- Lower skin of a camera drone's body; the roof lies 57 mm above.
- Datum: craft centre, mm, x right, y aft; all repeats at −x.
- Arm pivots, 8 mm bolts: 216.6,−387.1; 191.6,403.7. Each brings 67 N m at full thrust.
- Passing through: 8 mm stop posts 199.1,−350.2; 170.9,368.5. M12 locks 210.3,−359.8; 182.9,377.1.
- M4: spacers 35,−335; 35,−257; 35,−152; 29,−82; 112,33; 112,166; 35,152; 44,350. Centre fitting 26,±24.1. Hangers 20,−351; 20,−36. Tray 70,50; 14,268.
- M3: boards 33,±172; 33,±238. Power socket 22×44 at 25.4,322, screws ±15.5 in x.
- Bonded wall tabs, 20×2: x 48, y −245,−190,−125,−60,60,150,250; cross webs y −268,298, x 0,110.
- Legs: roots 192,−315 (bearing 17°); 113,324 (84°). Fins 11.8 wide pass 36–70 behind; M4 20 and 79 behind.
- The gimbal's lead drops through at 0,−255.
- Outdoors; 50 yearly.

Floor and roof act as the two skins of a box. An arm's 67 N m over 57 mm becomes about 1.2 kN in the plane of each skin, so a thin flat plate will do: 2 mm 6061-T6, routed, then turned over to break its lower edges.

The outline is wide at the four pivots and narrows to a waist between them. Pivot holes are 8.05 mm, close on the bolts. Stop posts get 8.5 mm and locks 12.5 mm, because they only pass through.

Wall slots are 20.1 × 2.2 mm. A round cutter would leave round ends, so a short cross cut at each end gives the tab a flat to bear on. Windows take out metal between the lines of walls, webs and screws. The fin openings leave 0.2 mm on each side of the leg fins.

CAD program (FreeCAD, mm):

```python
"""Floor plate."""

import math
import FreeCAD as App
import Part
from FreeCAD import Vector

ROTOR_RING = 787.5
SHEET = 2
BOOM_W = 36
BOOM_WALL = 1.2
PLAY = 0.1
CLEAR = {3: 3.4, 4: 4.5}
WAIST = 122
FLOOR_OUTLINE = [(0, -332, 500), (246, -428, 14), (246, -365, 30), (226, -296, 14), (175, -274, 14), (175, -178, 20), (113, -150, 20), (113, -72, 5), (WAIST, -62, 5),
                 (WAIST, 172, 330), (244, 366, 14), (203, 442, 10), (135, 370, 150)]
FLOOR_WINDOWS = [[(92, -328, 3.2), (114, -326, 3.2), (103, -304, 3.2)]]
GIMBAL_LEAD_LIGHT = (-12, 12, -262, -248)
FLOOR_LIGHTS = [(56, 86, -328, -305), *[(x, x + 9, -310, -280) for x in (118, 131, 144, 157)], (56, 92, -228, -182), *[(x, x + 9, -228, -182) for x in (97, 111, 125, 139)],
                (56, 104, -146, -128), (56, 104, -120, -76), (56, 112, -66, -38), (8, 28, -140, -100), (56, 108, 126, 156), (56, 112, 176, 232), (56, 92, 242, 288), (54, 92, 308, 358)]
HIDDEN_LIGHTS = [(56, 124, -260, -238), (56, 112, -174, -156), (76, 112, -26, 22), (100, 114, 44, 116), (128, 164, 310, 346), (-26, 26, -232, -178),
                 (-20, 20, -92, -58), (-60, 60, -14, 14), (-26, 26, 132, 170), (-26, 26, 178, 232), GIMBAL_LEAD_LIGHT]  # in the floor
WALL_X = 48
WEB_Y = (-268, 298)
FRONT_WALL_TABS, REAR_WALL_TABS, WEB_TABS = (-245, -190, -125, -60), (60, 150, 250), (-110, 0, 110)
TAB = 20
SPACER_D = 8
FRONT_SPACERS = [(35, -335), (35, -257)]
FORK_SPACERS = [(35, -152), (29, -82)]
REAR_SPACERS = [(112, 33), (112, 166), (35, 152), (44, 350)]
ARM = 344
FRONT_SPLAY, REAR_SPLAY, FOLD = 31, 36, 144
RUN = 0.05
INSERT_GAP = 0.15
INSERT_W = BOOM_W - 2 * (BOOM_WALL + INSERT_GAP)
PIVOT_D = 8
STOP = (-(INSERT_W / 2 + SPACER_D / 2 * (1 - math.cos(math.radians(FOLD)))) / math.sin(math.radians(FOLD)), SPACER_D / 2)
LOCK_RADIUS = 28
LOCK = (-LOCK_RADIUS * math.sin(math.radians(FOLD / 2)), LOCK_RADIUS * math.cos(math.radians(FOLD / 2)))
CHEEK = 12
CHEEK_IN = BOOM_W / 2 + PLAY
CHEEK_Y = CHEEK_IN + CHEEK / 2
CHEEK_SCREW_X = 26
LOCK_THREAD = 12
BOARD_Y = 205
BOARD_HOLES = 33
TRAY_POSTS = [(70, 50), (14, 268)]
POWER_SOCKET = (44, 22)
POWER_Y = 322
POWER_SCREW_X = 15.5
POWER_X = 25.4  # the holes of a MEGA fuse are 50.8 apart
LEG_ROOTS = [(192, -315, 17), (113, 324, 84)]  # x, y, bearing: clear of the rotors, the folding arms and the gimbal's sweep
LEG_W = 15
LEG_WALL = 1.5
TONGUE_W = LEG_W - 2 * (LEG_WALL + PLAY)
FIN = (-70, -36)
FIN_SCREWS = (-64, -42)
HEEL_SCREWS = (-79, -20)
RAIL_ENDS = (-356, -31)
HANGER = 10
HANGER_SCREW_X = 20
FLIP = App.Placement(Vector(0, 0, 0), App.Rotation(Vector(1, 0, 0), 180))


def polar(radius, angle):
    return radius * math.cos(math.radians(angle)), radius * math.sin(math.radians(angle))


def both(points):
    """The points, each followed by its mirror image in x."""
    return [(side * p[0], *p[1:]) for p in points for side in (1, -1)]


def placed(x, y, angle=0):
    """A place in the plane of the plate, turned about z."""
    return App.Placement(Vector(x, y, 0), App.Rotation(Vector(0, 0, 1), angle))


def spot(place, x, y):
    point = place.multVec(Vector(x, y, 0))
    return point.x, point.y


ARMS = [("front right", -60, FRONT_SPLAY - 90, 1), ("front left", -120, -FRONT_SPLAY - 90, -1), ("rear right", 60, 90 - REAR_SPLAY, -1),
        ("rear left", 120, 90 + REAR_SPLAY, 1)]
TIPS = [placed(*polar(ROTOR_RING, bearing), heading) for _, bearing, heading, _ in ARMS]
PIVOTS = [tip * placed(-ARM, 0) * (App.Placement() if arm[3] > 0 else FLIP) for tip, arm in zip(TIPS, ARMS)]
PIVOT_XY, STOP_XY, LOCK_XY = ([spot(p, *at) for p in PIVOTS] for at in ((0, 0), STOP, LOCK))
CHEEK_SCREWS = both([(CHEEK_SCREW_X, -CHEEK_Y), (CHEEK_SCREW_X, CHEEK_Y)])
HANGERS_Y = (RAIL_ENDS[0] + HANGER / 2, RAIL_ENDS[1] - HANGER / 2)
HANGER_SCREWS = both([(HANGER_SCREW_X, y) for y in HANGERS_Y])
BOARD_SCREWS = both([(BOARD_HOLES, side * BOARD_Y + d) for side in (1, -1) for d in (-BOARD_HOLES, BOARD_HOLES)])
LEGS = [placed(side * x, y, 90 + side * (bearing - 90)) for x, y, bearing in LEG_ROOTS for side in (1, -1)]
FOOT_SCREWS, HEAD_SCREWS = ([spot(leg, x, 0) for leg in LEGS for x in screws] for screws in (HEEL_SCREWS, FIN_SCREWS))
POWER_SCREWS = both([(POWER_X + side * POWER_SCREW_X, POWER_Y) for side in (1, -1)])
POWER_LIGHT = tuple(middle + side * (size / 2 + 2 * PLAY) for middle, size in zip((POWER_X, POWER_Y), POWER_SOCKET[::-1]) for side in (-1, 1))
SPACERS = both(FRONT_SPACERS + FORK_SPACERS + REAR_SPACERS)


def rounded(corners):
    """A face from (x, y, radius) corners."""
    points, spans = [Vector(x, y, 0) for x, y, _ in corners], []
    for k, here in enumerate(points):
        back, ahead = (points[k - 1] - here).normalize(), (points[(k + 1) % len(points)] - here).normalize()
        radius, half = corners[k][2], back.getAngle(ahead) / 2
        run = radius / math.tan(half)
        spans.append((here + back * run, here + (back + ahead).normalize() * (radius / math.sin(half) - radius), here + ahead * run))
    edges = []
    for (start, middle, end), following in zip(spans, spans[1:] + spans[:1]):
        edges.append(Part.Arc(start, middle, end).toShape())
        edges.append(Part.LineSegment(end, following[0]).toShape())
    return Part.Face(Part.Wire(edges))


def mirrored(half):
    return rounded([*half, *[(-x, y, r) for x, y, r in reversed(half) if x]])


def oblong(x0, x1, y0, y1, radius=4):
    return rounded([(x0, y0, radius), (x1, y0, radius), (x1, y1, radius), (x0, y1, radius)])


def lights(windows):
    return [oblong(*xs, y0, y1) for x0, x1, y0, y1 in windows for xs in {(x0, x1), (-x1, -x0)}]


def window_pairs(windows):
    return [rounded([(side * x, y, r) for x, y, r in window]) for window in windows for side in (1, -1)]


def tab_slot():
    """Along x; a cross cut at each end leaves a flat for the tab to bear on."""
    width = SHEET + 2 * PLAY
    r = width / 2
    middle = (TAB + PLAY - width) / 2
    inner, outer = middle - r, middle + r
    edges = []
    for side in (1, -1):
        a, b = Vector(-side * inner, -side * r, 0), Vector(side * inner, -side * r, 0)
        c, d = Vector(side * outer, -side * r, 0), Vector(side * outer, side * r, 0)
        e = Vector(side * inner, side * r, 0)
        edges += [Part.LineSegment(a, b).toShape(),
                  Part.Arc(b, Vector(side * middle, -side * width, 0), c).toShape(),
                  Part.LineSegment(c, d).toShape(),
                  Part.Arc(d, Vector(side * middle, side * width, 0), e).toShape()]
    return Part.Face(Part.Wire(edges))


def wall_slots(tabs):
    return [tab_slot().transformed(placed(x, y, 90).toMatrix()) for x, y in both([(WALL_X, y) for y in tabs])]


def web_slots(y):
    return [tab_slot().transformed(placed(x, y).toMatrix()) for x in WEB_TABS]


def flat_piece(outline, windows, drilled, thickness=SHEET):
    """A routed plate: its outline, less windows and {diameter: places} of holes."""
    plate = outline.extrude(Vector(0, 0, thickness))
    cutters = [window.translated(Vector(0, 0, -1)).extrude(Vector(0, 0, thickness + 2)) for window in windows]
    for diameter, places in drilled.items():
        cutters += [Part.makeCylinder(diameter / 2, thickness + 2, Vector(x, y, -1)) for x, y in places]
    return plate.cut(cutters).removeSplitter()


fins = [oblong(FIN[0] - 3, FIN[1] + 3, -TONGUE_W / 2 - 2 * PLAY, TONGUE_W / 2 + 2 * PLAY, 3.2).transformed(leg.toMatrix()) for leg in LEGS]
slots = [slot for y in WEB_Y for slot in web_slots(y)] + wall_slots(FRONT_WALL_TABS + REAR_WALL_TABS)
drilled = {CLEAR[4]: SPACERS + CHEEK_SCREWS + HANGER_SCREWS + FOOT_SCREWS + both(TRAY_POSTS), CLEAR[3]: BOARD_SCREWS + POWER_SCREWS,
           PIVOT_D + RUN: PIVOT_XY, SPACER_D + 0.5: STOP_XY, LOCK_THREAD + 0.5: LOCK_XY}

result = flat_piece(mirrored(FLOOR_OUTLINE), lights([*FLOOR_LIGHTS, *HIDDEN_LIGHTS, POWER_LIGHT]) + window_pairs(FLOOR_WINDOWS) + fins + slots, drilled)
Part.show(result)
```
